- Keeps the front cover and rod seal in a small air cylinder.
- Datum: the cover's front face, 6.96 mm across, with a 4 mm seal pocket in its middle. Distances run forwards.
- Seat: 7 H7 in aluminium 6061-T6, bare, wall 1.0 mm at its thinnest, beside two mounting threads. The mouth is at 2.8 mm, with a short lead-in.
- After fitting, the mouth is staked over this part at two places, reaching in to 6.4 mm diameter. The part must end at least 0.7 mm below the mouth.
- A 1.96 mm rod passes through without touching.
- Steady load: 21 N outwards. Blows from the opening stop: estimated at 240 N.
- Up to 60 °C. One a gripper, 12,000 a year.

A plain pressed ring fits the short space left in the seat. I turn it from stainless 303 and grind the outside, because the thin aluminium wall allows little spread in the fit.

At 7.03 mm h5 it is between 0.009 and 0.030 mm tight in the H7 seat. I estimate that friction holds 55 N at the loose end, enough for the steady 21 N but not for the blows, which the staked lips take. That is why the front edge is left square: the lips get their full 0.3 mm of overlap.

The ring is 2 mm long, which leaves 0.8 mm to the mouth. The inner end has a 30° lead to start the press. The 2.2 mm bore clears the rod by 0.12 mm all round and still covers most of the seal pocket, so the seal can't follow the rod out.

The model, in build123d:

```python
"""Holder lock. Pressed ring that keeps the rod holder and the rod seal in. Origin: its outer face, 2 mm in front of the cover; z runs back toward the cover."""

from math import radians, tan
from build123d import *

EDGE = 0.2
LEAD_ANGLE = 30
SEAT_D = 7
BREAK = 0.1
LOCK_BORE_D, LOCK_L, LOCK_PRESS = 2.2, 2, 0.03  # ground to h5, so that it is tight in the widest H7 seat
LOCK_D = SEAT_D + LOCK_PRESS


def lead_length(step):
    """Length of a lead-in cone that widens by step a side."""
    return step / tan(radians(LEAD_ANGLE))


def half_section(outline):
    """The face that is revolved about Z, from (diameter, z) corners."""
    with BuildSketch(Plane.XZ) as section:
        with BuildLine():
            Polyline([(d / 2, z) for d, z in outline], close=True)
        make_face()
    return section.sketch


with BuildPart() as lock:
    revolve(half_section([
        (LOCK_BORE_D, 0), (LOCK_D, 0), (LOCK_D, LOCK_L - lead_length(EDGE)), (LOCK_D - 2 * EDGE, LOCK_L),
        (LOCK_BORE_D + 2 * BREAK, LOCK_L), (LOCK_BORE_D, LOCK_L - BREAK),
    ]), Axis.Z)

result = lock.part
```
